This cover closes the front and sides of a robot's electronics bay; 200 a year. It must come off forward, with deck and collar in place.

Heights are from the floor, widths from the mid-plane, lengths back from the deck's front edge. The deck's underside is at 251 and its edges at 179. It has clearance holes for M4 screws from above at 172 each side, 89 and 359 back. Deck spacers underneath reach out to 117. A collar covers the bay at 381; its sides are at 197, to be met flush, and its front is 11 ahead. A separate rear cover fills the back between 180 each side, from 379 back. A lidar looks out below 248.

Two radio antennas, 80 x 20, stick flat to the inside of its walls. A straight rib, 240 long, will be fixed inside each upper edge to pass hand pushes to the collar. Daily disinfectant.

Radio has to pass through the walls, so the shell is plastic: 3 mm ABS, vacuum formed. A hollow tool shapes the outside, which is the face that must line up with the collar. The walls lean 1.5 degrees and are widest at the top, so the part lifts out of the tool.

It starts at 248, the lidar's limit, and its 3 mm floor lies against the deck's underside. The floor is cut out to 160 each side. What remains is a ledge about 33 wide with four 5.5 holes for threaded inserts under the deck's screws.

From above it is a U. The rear is open between 180.5 each side, so nothing crosses behind the spacers and the shell draws off forward. The top is trimmed at 379.5, leaving 1.5 to the collar for sliding. The side walls are straight for more than the rib's 240. Front corners have a radius of 82.

CAD program (CadQuery, mm):

```python
"""Upper shell. x runs backward from an origin 219 behind the deck's front edge; z is the height from the floor."""

import math
import cadquery as cq

SIDES = (-1, 1)


def both(points):
    """Each (x, y) on the left side, then on the right."""
    return [(x, side * y) for x, y in points for side in SIDES]


WALL = 3
FRONT, REAR, FRONT_BOW, FRONT_CORNER, REAR_CORNER = -230, 222, 1500, 82, 72
DRAFT, COVER_EDGE = 1.5, 6
SLOPE = math.tan(math.radians(DRAFT))
SKIRT_OPEN_REAR = 198
SHELL_HALF, SHELL_Z, SHELL_TOP, SHELL_GAP = 197, 248, 381, 1.5
SPLIT = 1
COVER_X = 160
COVER_HALF = 180
COVER_CORNER = 2.1
SHELL_SCREWS = both([(-130, 172), (140, 172)])
SHELL_INSERT = (5.5, 9, 0.8)


def plan(half, inset, z):
    """The base from above: a bowed front, straight sides and round corners."""
    # centres of the corner arcs, and the angle at which the front corner meets the bow
    front_y, rear_x, rear_y = half - FRONT_CORNER, REAR - REAR_CORNER, half - REAR_CORNER
    reach = FRONT_BOW - FRONT_CORNER
    front_x = FRONT + FRONT_BOW - math.sqrt(reach**2 - front_y**2)
    meet = math.pi - math.asin(front_y / reach)
    middle = (meet + math.pi / 2) / 2

    r = FRONT_CORNER - inset
    bow_x, bow_y = front_x + r * math.cos(meet), front_y + r * math.sin(meet)
    mid_x, mid_y = front_x + r * math.cos(middle), front_y + r * math.sin(middle)
    diagonal = (REAR_CORNER - inset) * math.sqrt(0.5)
    side, rear = half - inset, REAR - inset
    return (
        cq.Workplane("XY", origin=(0, 0, z))
        .moveTo(bow_x, bow_y)
        .threePointArc((mid_x, mid_y), (front_x, side))
        .lineTo(rear_x, side)
        .threePointArc((rear_x + diagonal, rear_y + diagonal), (rear, rear_y))
        .lineTo(rear, -rear_y)
        .threePointArc((rear_x + diagonal, -rear_y - diagonal), (rear_x, -side))
        .lineTo(front_x, -side)
        .threePointArc((mid_x, -mid_y), (bow_x, -bow_y))
        .threePointArc((FRONT + inset, 0), (bow_x, bow_y))
        .close()
        .val()
    )


def oblong(x0, x1, half, radius, z, height):
    return (
        cq.Workplane("XY", origin=((x0 + x1) / 2, 0, z))
        .rect(x1 - x0, 2 * half)
        .extrude(height)
        .edges("|Z")
        .fillet(radius)
    )


def shell_body(inset=0, top=SHELL_TOP):
    sections = [plan(SHELL_HALF, inset + (SHELL_TOP - z) * SLOPE, z) for z in (top, SHELL_Z + inset)]
    body = cq.Workplane(obj=cq.Solid.makeLoft(sections, True))
    return body.faces("<Z").edges().fillet(COVER_EDGE - inset)


def shell_opening():
    return oblong(-188, SKIRT_OPEN_REAR, 160, 40, SHELL_Z - 2 * WALL, 4 * WALL)


def cover_seam(grow, radius):
    """From above: the share of the formed tub that becomes the rear cover."""
    return oblong(COVER_X - grow, REAR + 10, COVER_HALF + grow, radius, 0, SHELL_TOP)


def shell_tub():
    return (
        shell_body(top=SHELL_TOP - SHELL_GAP)
        .cut(shell_body(WALL, SHELL_TOP + 10))
        .cut(shell_opening())
    )


screw_holes = (
    cq.Workplane("XY", origin=(0, 0, SHELL_Z - 2 * WALL))
    .pushPoints(SHELL_SCREWS)
    .circle(SHELL_INSERT[0] / 2)
    .extrude(4 * WALL)
)

result = shell_tub().cut(cover_seam(SPLIT / 2, COVER_CORNER)).cut(screw_holes)
```
